On top of a robotic mower, one panel holds the emergency stop, the rain pins and a lid's hinges. Datum: the stop key's axis on the hood's surface; y runs back along the curved hood, z up, in mm.

- Hood: six screws from below at (±32, −149), (±49, −50), (±58, 17), in wells 4 deep. Openings: 82 x 60 round the datum, 30 x 16 at y −89, and two windows for the lid's hinges, x ±41 to ±66.5 and y 30.5 to 55, each with a slot 8 wide (x ±48 to ±56) on to y 71.
- Stop key: 46 across, stem 9 at its root and tapered by 0.55° a side to 8.5 at its foot, travel 3, return spring 19 across. It must work when pressed at its edge, and takes 150 N.
- Switch bracket: two screws at (±30, 11), seat at z −25.
- Four rain pins, 2.5 across, at y −89, x ±2.25 and ±6.75.
- Lid: seam at y 55, hinge axis 16 ahead of it and 5.5 under the hood. Its 2 mm arms turn at x ±52 and stop at 80°.
- Sun and rain; water must not stay round the key.
- 4,000 a year.

An edge press is what decides the stop key's guide. At 23 mm off centre and a friction of 0.3, a guide shorter than 2 × 0.3 × 23 = 14 mm would jam. I make it 24 mm long, with 0.25 mm of play. A 150 N edge press then puts at most 150 × 23 / 24 = 144 N sideways on its ends. The key stops on the guide's top, so the spring and switch never take that load.

The well's floor does take it, so it is 4 mm thick, where the well's wall is 2.5. An edge press bends it with 150 × 23 = 3450 N mm where it meets the guide. In a 2.5 mm plate between radii of 7 and 23.5 mm that would make 2.7 × 3450 / (23.5 × 2.5²) = 63 MPa, and the 150 N thrust would add 19. The sum would be 82 MPa, and ASA yields at about 45. At 4 mm it is 82 × (2.5 / 4)² = 32 MPa. The extra 1.5 mm lies underneath, so the key and its spring keep their room.

The well round it is 47 mm wide and drains through six 7 mm holes in its floor.

The cover is moulded in ASA for sunlight. It stands 5.5 mm above the hood and is hollow below, with a sunk middle. Bosses for the six screws reach into the hood's wells, and two longer ones carry the switch bracket.

A small plinth lifts the rain pins clear of standing water. At the rear, two 4 mm lugs take the lid's pivots, and pads beside them stop its arms.

The model, in FreeCAD:

```python
"""Top cover.

The hood (SKIN) is drawn in the mower's own frame, with the nose toward -y. Places along it, as in COVER_SCREWS,
are measured from the nose's foot, so the brief's y is that run less STOP_RUN. The finished part has its origin
at the brief's datum, and its z runs up the stop key's axis.
"""

import math
import FreeCAD as App
import Part
from FreeCAD import Vector

DRAFT = 1.5
GLUE = 0.15
SIDES = (1, -1)
SKIN_BASE = 70
SKIN = [
    ((-361, 70), (83, -344, 70)),
    ((-357, 105), (85, -339, 105)),
    ((-349, 138), (87, -331, 136)),
    ((-332, 162), (91, -314, 156)),
    ((-297, 178), (97, -282, 171)),
    ((-235, 195), (109, -226, 189)),
    ((-160, 212), (121, -157, 206)),
    ((-90, 224), (130, -90, 219)),
    ((-25, 229), (136, -25, 225)),
    ((28, 226), (138, 28, 222)),
    ((72, 204), (139, 72, 202)),
    ((101, 168), (139, 104, 166)),
    ((114, 125), (139, 119, 122)),
    ((117, 70), (139, 122, 70)),
]
PANEL = [(48, 190, 14), (68, 340, 500), (76, 455, 600), (74, 571, 26)]
PANEL_RECESS = [(23, 273, 5), (34, 385, 700), (39, 546, 8)]
PANEL_H, RECESS_H, PANEL_UNDER, PANEL_GAP = 5.5, 4, 2, 0.05
STOP_RUN = 375
RAIN_RUN = 286
SEAM_RUN = 430
COVER_SCREWS = [(32, 226), (49, 325), (58, 392)]
WELL_DEPTH = 4
HINGE_AHEAD = 16
HINGE_UNDER = 5.5
HINGE_X = 52
HINGE_LUG = 4
NECK_W = 8
NECK_T = 2
COVER_END = [(15.5, 12), (16.8, -5)]
KEY_D = 46
KEY_TOP = 11
KEY_TRAVEL = 3
KEY_WALL = 2.5
KEY_FLOOR_T = 4  # thicker than the wall: a press at the key's edge bends the floor through the guide
KEY_CROWN = 3.5
KEY_STEM, KEY_PLAY, KEY_GUIDE, KEY_FLOOR, KEY_DRAINS = 9, 0.25, 24, -11.5, (6, 7, 19.5)  # drains: number, diameter, radius
KEY_UNDER = KEY_TOP - KEY_CROWN
KEY_FOOT = KEY_UNDER - KEY_TRAVEL - KEY_GUIDE
PROBE_D = 2.5
PROBE_X = (-6.75, -2.25, 2.25, 6.75)
SWITCH_FOOT = KEY_FOOT - 5.5
SWITCH_BOSSES = [(30, 11), (-30, 11)]
PILOT = 2.8


def slope(degrees):
    return math.tan(math.radians(degrees))


def polar(r, degrees, x=0, y=0):
    return x + r * math.cos(math.radians(degrees)), y + r * math.sin(math.radians(degrees))


def both(points):
    """Points of the left side and their mirror images."""
    return [(side * p[0], *p[1:]) for side in SIDES for p in points]


def mirrored(half):
    """A closed outline from its left half."""
    return [*half, *((-p[0], *p[1:]) for p in reversed(half) if p[0])]


def rect(x0, x1, y0, y1):
    return [(x0, y0), (x1, y0), (x1, y1), (x0, y1)]


def outline(points, r=0, inset=0):
    """The edges of a closed outline through (x, y) or (x, y, corner radius), drawn in by inset."""
    corners = [Vector(p[0], p[1], 0) for p in points]
    turn = math.copysign(1, sum(a.cross(b).z for a, b in zip(corners, corners[1:] + corners[:1])))
    ends = []
    for k, corner in enumerate(corners):
        a = (corner - corners[k - 1]).normalize()
        b = (corners[(k + 1) % len(corners)] - corner).normalize()
        corner = corner + Vector(-a.y - b.y, a.x + b.x, 0) * (turn * inset / (1 + a.dot(b)))
        radius = points[k][2] if len(points[k]) > 2 else r
        if not radius:
            ends.append((corner, corner))
            continue
        radius = max(radius - inset * turn * math.copysign(1, a.cross(b).z), 0.3)
        half = math.acos(a.dot(b)) / 2
        reach, sag = radius * math.tan(half), radius / math.cos(half) - radius
        ends.append((corner - a * reach, corner + (b - a).normalize() * sag, corner + b * reach))
    edges = []
    for this, following in zip(ends, ends[1:] + ends[:1]):
        if len(this) == 3:
            edges.append(Part.Arc(*this).toShape())
        edges.append(Part.LineSegment(this[-1], following[0]).toShape())
    return edges


def pad(points, root, tip, r=0, draft=DRAFT, on=App.Placement()):
    """An outline drawn from the height root to the height tip, narrowing by its draft."""
    foot = Part.Wire(outline(points, r))
    head = Part.Wire(outline(points, r, abs(tip - root) * slope(draft)))
    foot.translate(Vector(0, 0, root))
    head.translate(Vector(0, 0, tip))
    return Part.makeLoft([foot, head], True, True).transformed(on.toMatrix())


def peg(d, root, tip, at=(0, 0), draft=1, on=App.Placement()):
    """A boss, pin or hole of diameter d at the height root, narrowing to the height tip."""
    base = on.multVec(Vector(at[0], at[1], root))
    axis = on.Rotation.multVec(Vector(0, 0, math.copysign(1, tip - root)))
    length = abs(tip - root)
    if draft:
        return Part.makeCone(d / 2, d / 2 - length * slope(draft), length, base, axis)
    return Part.makeCylinder(d / 2, length, base, axis)


def rod(d, z0, z1, at=(0, 0), on=App.Placement()):
    return peg(d, z0, z1, at, 0, on)


def pilot(mouth, floor, at=(0, 0), on=App.Placement()):
    """The cored hole for a tapping screw."""
    return peg(PILOT, mouth, floor, at, 0.6, on)


def flipped(shape):
    return shape.mirror(Vector(0, 0, 0), Vector(1, 0, 0))


def pair(shape):
    return [shape, flipped(shape)]


RUNS = [0.0]
for a, b in zip(SKIN, SKIN[1:]):
    RUNS.append(RUNS[-1] + math.dist(a[0], b[0]))


def spline(points, parameters):
    curve = Part.BSplineCurve()
    curve.interpolate(Points=points, Parameters=parameters)
    return curve


CENTRE = spline([Vector(0, *row[0]) for row in SKIN], RUNS)
CREASE = spline([Vector(*row[1]) for row in SKIN], RUNS)


def on_hood(x, run, lift=0):
    """A point over the hood, whose crown is a parabola from crease to crease, and the normal there."""
    def point(x, run):
        run = min(max(run, 0), RUNS[-1])
        centre, crease = CENTRE.value(run), CREASE.value(run)
        drop = (crease - centre) * (x / crease.x) ** 2
        return Vector(x, centre.y + drop.y, centre.z + drop.z)
    normal = (point(x + 1, run) - point(x - 1, run)).cross(point(x, run + 0.5) - point(x, run - 0.5)).normalize()
    return point(x, run) + normal * lift, normal


LEFT = Vector(1, 0, 0)


def frame(origin, normal):
    """A placement with its x to the left and its z along the normal."""
    return App.Placement(origin, App.Rotation(LEFT, normal.cross(LEFT), normal, "ZXY"))


def hood_plane(run):
    return frame(*on_hood(0, run))


def hood(lift):
    """All that lies under the hood's crown, lifted by so much."""
    centre = [on_hood(0, run, lift)[0] for run in RUNS]
    crease = [on_hood(row[1][0], run, lift)[0] for run, row in zip(RUNS, SKIN)]
    for points in (centre, crease):
        points[0].z = points[-1].z = SKIN_BASE
    middle, side = spline(centre, RUNS).toShape(), spline(crease, RUNS).toShape()
    crown = Part.makeLoft([Part.Wire([edge]) for edge in (flipped(side), middle, side)], False, False, False, 8)
    # the steep ends of the crown lie beyond the panel
    crown = crown.Faces[0].common(Part.makeBox(400, 432, 400, Vector(-200, -320, 0)))
    return crown.Faces[0].extrude(Vector(0, 0, -200))


def panel(half, low, high, inset, lean, on):
    """A plug along the plane's normal through an outline drawn on the hood; between the lifts low and high its edge leans in."""
    to_plane = on.inverse()

    def draped(lift, inset):
        ring = []
        for edge in outline(mirrored(half), inset=inset):
            first, last = edge.ParameterRange
            places = [edge.valueAt(first + (last - first) * k / 6) for k in range(7)]
            ring.append([to_plane.multVec(on_hood(p.x, p.y, lift)[0]) for p in places])
        return ring

    def level(ring, z):
        return [[Vector(p.x, p.y, z) for p in points] for points in ring]

    foot, head = draped(low, inset), draped(high, inset + lean)
    steps = [float(k) for k in range(7)]
    wires = [Part.Wire([spline(points, steps).toShape() for points in ring])
             for ring in (level(foot, -100), foot, head, level(head, 40))]
    return Part.makeLoft(wires, True, True).transformed(on.toMatrix())


COVER = hood_plane(STOP_RUN)
UP = COVER.Rotation.multVec(Vector(0, 0, 1))
HINGE = hood_plane(SEAM_RUN) * App.Placement(Vector(0, -HINGE_AHEAD, -HINGE_UNDER), App.Rotation())
HINGE_LINE = HINGE * App.Placement(Vector(0, 0, 0), App.Rotation(Vector(0, 1, 0), Vector(0, 0, 1), LEFT, "ZXY"))
PROBES = frame(on_hood(0, RAIN_RUN)[0], UP)
WELLS = [frame(on_hood(x, run)[0], UP) for x, run in both(COVER_SCREWS)]


def local(*solids):
    """Solids of the mower as the cover sees them."""
    return [solid.transformed(COVER.inverse().toMatrix()) for solid in solids]


def panel_skin(plane_run):
    """The raised panel on the hood, with its chamfered edge and its sunk middle, hollow below."""
    plane = hood_plane(plane_run)
    skin = hood(PANEL_H).common(panel(PANEL, -1, 7, -1, 7, plane))
    skin = skin.cut(hood(PANEL_GAP))
    recess = panel(PANEL_RECESS, 3, 7, 1, -4, plane).cut(hood(RECESS_H))
    hollow = panel(PANEL, -1, 7, 3, 7, plane).common(hood(PANEL_UNDER))
    return skin.cut(recess).cut(hollow)


def along_hinge(points, x0=-100, x1=100):
    corners = [Vector(u, v, x0) for u, v in points]
    face = Part.Face(Part.makePolygon(corners + corners[:1]))
    return face.extrude(Vector(0, 0, x1 - x0)).transformed(HINGE_LINE.toMatrix())


end = along_hinge([*COVER_END, (COVER_END[1][0], -150), (200, -150), (200, COVER_END[0][1])])
cover = local(panel_skin(STOP_RUN + 50).cut(end))[0]

# lugs for the lid's arms, and the pads that stop them when it is open
drawn = frame(HINGE.Base, UP)
lug = pad(rect(HINGE_X - HINGE_LUG - 0.1, HINGE_X + 0.04, -6.5, 6), 8.3, -5.5, 0, 0.6)
lugs = [half.transformed(drawn.toMatrix()) for half in pair(lug)]
stop = pad(rect(HINGE_X - 0.5, HINGE_X + NECK_T + 0.5, 8, 14.5), 8.2, 1, 0, 0.6, on=drawn)
neck = Part.makeBox(20, 20, 20, Vector(HINGE_X - 8, 0, NECK_W / 2 - 20)).transformed(HINGE.toMatrix())
stop = stop.cut(neck)
cover = cover.fuse(local(*lugs, *pair(stop)))
cover = cover.cut(local(*pair(rod(4.2, HINGE_X - HINGE_LUG - 1, HINGE_X + 1, on=HINGE_LINE))))

# the stop key's well and guide, the switch's bosses and the screw bosses
cover = cover.fuse(peg(KEY_D + 1.4 + 2 * KEY_WALL, 3, KEY_FLOOR))
cover = cover.cut(peg(KEY_D + 1, KEY_FLOOR + KEY_FLOOR_T, 9, draft=-1))
cover = cover.fuse([peg(KEY_STEM + 5, KEY_FLOOR + 1, tip) for tip in (KEY_FOOT + KEY_GUIDE, KEY_FOOT)])
drains, drain_d, drain_r = KEY_DRAINS
cover = cover.cut([
    peg(KEY_STEM + KEY_PLAY, KEY_UNDER, KEY_FOOT, draft=0.55),
    *(rod(drain_d, KEY_FLOOR, KEY_FLOOR + KEY_FLOOR_T, polar(drain_r, k * 360 / drains - 90)) for k in range(drains)),
])
cover = cover.fuse([peg(8, 3, SWITCH_FOOT, at, 0.6) for at in SWITCH_BOSSES])
cover = cover.cut([pilot(SWITCH_FOOT, 1, at) for at in SWITCH_BOSSES])
cover = cover.fuse(local(*(peg(7.5, 3.4, -WELL_DEPTH, on=well) for well in WELLS)))
cover = cover.cut(local(*(pilot(-WELL_DEPTH, 3.6, on=well) for well in WELLS)))

# the rain probes' plinth
cover = cover.fuse(local(
    pad(rect(-11, 11, -4, 4), 2.8, 5, 2, 3, on=PROBES),
    pad(rect(-10, 10, -3, 3), 2.9, -2, 2, on=PROBES),
))
cover = cover.cut(local(*(rod(PROBE_D + GLUE, -3, 6, (x, 0), PROBES) for x in PROBE_X)))

result = cover.removeSplitter()
Part.show(result)
```
